- An air piston moves this part 6 mm up and down; it must turn that into 6 mm of radial travel at three jaws, 120° apart.
- Datum: plane of the jaws' soles and the axis, jaws closed (piston down).
- Jaw slots: 13 wide and 4 high behind lips 4 thick with a 6.5 gap, falling outwards at 45°. The lips' bearing face meets the datum plane 21 from the axis.
- Below: a boss ends 0.5 under the datum. In it are a seal with a free lip of Ø15 and a plain bush, Ø16, from 5.6 to 13.6 down. The part enters from above.
- Piston: socket Ø14, 3 deep, floor 23 down; an M6 bolt reaches 18.2 above that floor.
- Above: a roof at 16.4, also at full stroke.
- Load: one jaw may take it all, 2,920 N pulling or 3,120 N pushing.
- 600 a year, greased.

One piece with three hooks keeps the jaws in step. It is 16MnCr5: the stem is turned, the star milled and each hook cut on an angle plate; then it is hardened and ground.

Each hook is 12 wide and 3.94 thick on a 5.5 web. With one jaw taking 2,920 N, the face sees 4,120 N and the flange's bending stress stays under 200 MPa. The head is 9 high, so raised by 6 mm it still clears the roof by 0.9.

The stem is ground to Ø15.97 for the bush. Its end is a Ø13.97 pilot that fits the socket and passes the seal's lip, and a taper then opens that lip. Pushing on one jaw bends the stem's root with about 42 N·m, so the grinding relief there has an R0.8 corner and a 15° run-out.

The M6 thread starts 8 mm up the stem, which gives the bolt more length to stretch and hold its preload.

The part in FreeCAD (millimetres):

```python
"""Wedge. Its origin is on the axis under the head, 0.5 above the plane of the jaws' soles; heights named _Z count from the gripper's base, 40.5 below that plane."""

from math import cos, radians, sin, sqrt, tan

import FreeCAD as App
import Part
from FreeCAD import Vector

JAW_ANGLES = (0, 120, 240)
STROKE = 6  # of the piston and of each jaw
PLAY = 0.06
EDGE = 0.3
LEAD = 0.5  # lead-in chamfers
M6 = (6, 1, 5)
DRILL_POINT = 140
BODY_H = 35
CEILING_Z = 26.5  # the piston's upper stop
STEM_D = 16
STEM_PLAY = 0.03
FLOOR_H = 5.5
SOLE_Z = BODY_H + FLOOR_H
SLOPE = 45  # from the axis
HOOK_R = 21  # where the pulling face meets the sole of a closed jaw
HOOK_W, HOOK_T, WEB_W, LIP_T = 12, 4, 5.5, 4
HOOK_ROOM = 0.5  # at each face that doesn't bear
PISTON_Z = 7
PISTON_H = CEILING_Z - STROKE - PISTON_Z  # from stop face to stop face
SOCKET_D, SOCKET_DEPTH = 14, 3
BOLT_HOLE_D = 6.6
WEDGE_Z, WEDGE_H, WEDGE_D, ROOT_R = 41, 9, 45, 12
STEM_L = WEDGE_Z - (PISTON_Z + PISTON_H - SOCKET_DEPTH)
PILOT_L, TAPER_L = 2.5, 2  # the pilot is thinner than the rod seal's free lip, and the taper opens that lip
RELIEF_D, RELIEF_W = 15.5, 1.85  # run-out for the grinding wheel
RELIEF_ROOT, RELIEF_RAMP = 0.8, 15  # its corner under the head is round, and it rises to the stem at this angle, as DIN 509 form E
BOLT_FREE, BOLT_THREAD, BOLT_DRILLED = 8, 20.5, 23.5  # the thread starts deep in the stem, so that the bolt stretches over 2.5 d
ORIGIN, AXIS = Vector(0, 0, 0), Vector(0, 0, 1)

# The hook's pulling face: its x runs down the slope, its z out and up
WEDGE_HOOK = App.Placement(Vector(HOOK_R, 0, SOLE_Z - WEDGE_Z), App.Rotation(Vector(0, 1, 0), 90 - SLOPE))


def turned(outline):
    """A solid of revolution about z from its (radius, z) corners."""
    points = [Vector(r, 0, z) for r, z in outline]
    return Part.Face(Part.makePolygon(points + points[:1])).revolve(ORIGIN, AXIS, 360)


stem, pilot, end = (STEM_D - STEM_PLAY) / 2, (SOCKET_D - STEM_PLAY) / 2, -STEM_L
ramp = (stem - RELIEF_D / 2) / tan(radians(RELIEF_RAMP))

# Three arms; their rim trims each hook to a narrow tip, which finds its slot
rim, side = WEDGE_D / 2, HOOK_W / 2
tip = sqrt(rim**2 - side**2)
root = (side + ROOT_R) / tan(radians(60))  # where the round between two arms ends
root_mid = (side + ROOT_R) / sin(radians(60)) - ROOT_R
start = Vector(root, -side, 0)
arm = [
    Part.LineSegment(start, Vector(tip, -side, 0)).toShape(),
    Part.Arc(Vector(tip, -side, 0), Vector(rim, 0, 0), Vector(tip, side, 0)).toShape(),
    Part.LineSegment(Vector(tip, side, 0), Vector(root, side, 0)).toShape(),
    Part.Arc(Vector(root, side, 0), Vector(root_mid * cos(radians(60)), root_mid * sin(radians(60)), 0),
             App.Rotation(AXIS, 120).multVec(start)).toShape(),
]
star = Part.Wire([edge.rotated(ORIGIN, AXIS, angle) for angle in JAW_ANGLES for edge in arm])
wedge = Part.Face(star).extrude(Vector(0, 0, WEDGE_H))

# On each arm: the pushing face, and a groove on each side that leaves the pulling faces
rooms = [Part.makeBox(WEDGE_D, 2 * HOOK_W, WEDGE_H, Vector(-WEDGE_D / 2, -HOOK_W, HOOK_T - PLAY / 2))]
for y in (-WEB_W / 2 - HOOK_W, WEB_W / 2):
    rooms.append(Part.makeBox(WEDGE_D, HOOK_W, LIP_T + HOOK_ROOM,
                              Vector(-WEDGE_D / 2, y, PLAY / 2 - LIP_T - HOOK_ROOM)))
for angle in JAW_ANGLES:
    hook = App.Placement(ORIGIN, App.Rotation(AXIS, angle)) * WEDGE_HOOK
    for room in rooms:
        wedge = wedge.cut(room.transformed(hook.toMatrix()))

# Stem, with its pilot, taper and rounded relief, and the bolt's hole
wedge = wedge.fuse(turned([
    (0, end), (pilot - LEAD, end), (pilot, end + LEAD), (pilot, end + PILOT_L), (stem, end + PILOT_L + TAPER_L),
    (stem, -RELIEF_W), (RELIEF_D / 2, ramp - RELIEF_W), (RELIEF_D / 2, 0), (0, 0),
])).removeSplitter()
corner = [e for e in wedge.Edges if isinstance(e.Curve, Part.Circle)
          and abs(e.Curve.Radius - RELIEF_D / 2) < 1e-4 and abs(e.CenterOfMass.z) < 1e-4]
wedge = wedge.makeFillet(RELIEF_ROOT, corner)

free, thread, drill = BOLT_HOLE_D / 2, M6[0] / 2, M6[2] / 2
point = tan(radians(DRILL_POINT / 2))
wedge = wedge.cut(turned([
    (0, end), (free + EDGE, end), (free, end + EDGE), (free, end + BOLT_FREE),
    (thread, end + BOLT_FREE + (free - thread) / point), (thread, end + BOLT_THREAD),
    (drill, end + BOLT_THREAD), (drill, end + BOLT_DRILLED), (0, end + BOLT_DRILLED + drill / point),
]))

result = wedge
Part.show(result)
```
